Please design the mount for a satellite antenna on a boat's closed deck. Nobody can reach the underside after assembly, yet the antenna must come off for replacement.

The antenna is 62 mm across and weighs 140 g. It has a central M12 stud, 12 mm long, with a nut 18 mm across flats and 6 mm high. Its lead leaves by the stud's end and plugs into the receiver, which a hand reaches through the boat's hatch.

The deck offers a flat seat with a 25 mm hole at its centre. Round that hole, four M3 threads lie on a 74 mm circle, in a 3 mm ring bonded beneath the 2.5 mm deck. The M3 screws are 8 mm long. Sealant goes under the mount, and spray, sun and the odd wave over it. Each boat has two antennas, so 300 mounts a year.

The antenna's own nut would be out of reach under the deck, so the mount brings it along. The stud goes through a 12.3 mm hole in a flat ring, and its nut is tightened on the bench. Sealant goes under the antenna too, since the hole round the stud opens into the hull. Nut and all then drop through the deck's 25 mm hole. Four screws from above hold the ring. For a replacement they come out and the sealant is cut, all from outside. Only the lead is unplugged through the hatch, with a cord tied to its end to draw in the new one.

The ring is 88 mm across. That leaves 5.3 mm of metal beyond the 3.4 mm screw holes, whose 74 mm circle keeps the heads clear of the antenna, where a key reaches them.

It is 2 mm thick. An M3 x 8 screw crosses ring and deck, 4.5 mm together, and still fills the 3 mm of thread below. I cut it by laser from 5052-H32, which suits wet use, then tumble and anodise it.

The model, in FreeCAD:

```python
"""Antenna flange."""

import math
import FreeCAD as App
import Part
from FreeCAD import Vector

CLEAR = {2: 2.4, 2.2: 2.6, 3: 3.4, 4: 4.5, 5: 5.5, 6: 6.6, 12: 12.3}
GNSS_FLANGE_D = 88
GNSS_FLANGE_T = 2
GNSS_SCREWS = 74


def polar(radius, angle):
    return radius * math.cos(math.radians(angle)), radius * math.sin(math.radians(angle))


GNSS_PATTERN = [polar(GNSS_SCREWS / 2, a) for a in (0, 90, 180, 270)]
outside = GNSS_FLANGE_D
hole = CLEAR[12]
screw = CLEAR[3]
thickness = GNSS_FLANGE_T

ring = Part.makeCylinder(outside / 2, thickness)
ring = ring.cut(Part.makeCylinder(hole / 2, thickness))
for x, y in GNSS_PATTERN:
    ring = ring.cut(Part.makeCylinder(screw / 2, thickness, Vector(x, y, 0)))

result = ring
Part.show(result)
```
